- Closes the head of a hand-turned drain valve and carries the nut in which its spindle turns.
- Datum: the seat on a PTFE guide, 44 mm across. A spigot on the guide, 26.7 mm across and 3 mm high, centres this part.
- Three M4 screws on a 62 mm circle, 120° apart, each held at 500 N by a disc spring 10 mm across.
- Spindle: M10 x 1.5, on the axis, with 10.5 mm of travel. Its thread covers the zone from 28.5 to 50 mm above the datum at both ends of that travel.
- Nut: knurled brass, 15 mm across and 14 mm long. It must stay within that zone and neither turn nor pull out.
- The knob's hub comes down to 50 mm above the datum.
- A hard turn, 1 N m, makes the spindle thrust with about 500 N, which tries to lift the nut off the valve.
- 5 to 80 °C, wiped with ethanol; 500 needed each year.

This part links three screws to a threaded nut, under modest forces. Phenolic is compression moulded round the brass nut, so the knurl locks the nut without a further fixing, and the material stays hard at 80 °C. The thread itself is in brass, which wears better than a moulded one.

- **Flange:** 58 mm across and 14 mm thick, with three 12 mm ears that support the 10 mm springs. Each screw pulls 9 mm outside the guide: 500 × 9 / (12 × 14²/6) = 11 MPa.
- **Yoke:** rises to 44 mm and holds the nut from 30 to 44 mm, within the spindle's thread. That leaves 6 mm under the knob's hub.
- **Bore:** 27 mm at the seat, to take the guide's spigot, and 25 mm under the nut. The yoke is only 22 mm wide, so the bore breaks through both flat sides. This makes two windows without side cores in the mould.
- **Legs:** the two that remain have about 270 mm² at their thinnest, so 500 N gives under 2 MPa.

Outer faces and bore have draft, so the piece leaves the mould.

CAD program (CadQuery, mm):

```python
"""Bonnet. A flange and a flat-sided yoke; the bore opens a window in each side."""

from math import radians, tan
import cadquery as cq

DRAFT = 1
M4_CLEAR = 4.5
COLLAR_R = 29
VALVE_BOLT_R = 31
BONNET_H = 14
YOKE_H = 44
YOKE_W = 22
WINDOW_H = 30
WINDOW_R = 13.5
BUSH_D = 15


def cored(d, height):
    """A bolt hole with draft, narrowest at z = 0."""
    return cq.Solid.makeCone(d / 2, d / 2 + height * tan(radians(DRAFT)), height)


def eared(radius, height, bolt_r, hole):
    """A disc with three bolt ears, drafted from z = 0."""
    ears = (
        cq.Workplane("XY")
        .polarArray(bolt_r - 6, 0, 360, 3)
        .slot2D(24, 12)
        .extrude(height, taper=DRAFT)
    )
    disc = cq.Workplane(
        obj=cq.Solid.makeCone(radius, radius - height * tan(radians(DRAFT)), height)
    ).rotate((0, 0, 0), (0, 0, 1), 60)
    holes = (
        cq.Workplane("XY")
        .polarArray(bolt_r, 0, 360, 3)
        .eachpoint(lambda loc: cored(hole, height).moved(loc))
    )
    return (
        ears.union(disc)
        .edges()
        .filter(lambda e: e.geomType() != "LINE" and 1 < e.Center().z < height - 1)
        .fillet(3)
        .cut(holes)
    )


yoke_top = YOKE_W / 2 - (YOKE_H - BONNET_H) * tan(radians(DRAFT))
flats = (
    cq.Workplane("YZ")
    .polyline([
        (-YOKE_W / 2, BONNET_H),
        (YOKE_W / 2, BONNET_H),
        (yoke_top, YOKE_H),
        (-yoke_top, YOKE_H),
    ])
    .close()
    .extrude(COLLAR_R, both=True)
)
yoke = cq.Workplane(
    obj=cq.Solid.makeCone(23, 14, YOKE_H - BONNET_H, pnt=cq.Vector(0, 0, BONNET_H))
).intersect(flats)

window = cq.Workplane(obj=cq.Solid.makeCone(WINDOW_R, WINDOW_R - 1, WINDOW_H))
bore = cq.Workplane("XY").circle(BUSH_D / 2).extrude(YOKE_H)

result = (
    yoke.union(eared(COLLAR_R, BONNET_H, VALVE_BOLT_R, M4_CLEAR))
    .cut(window)
    .cut(bore)
)
```
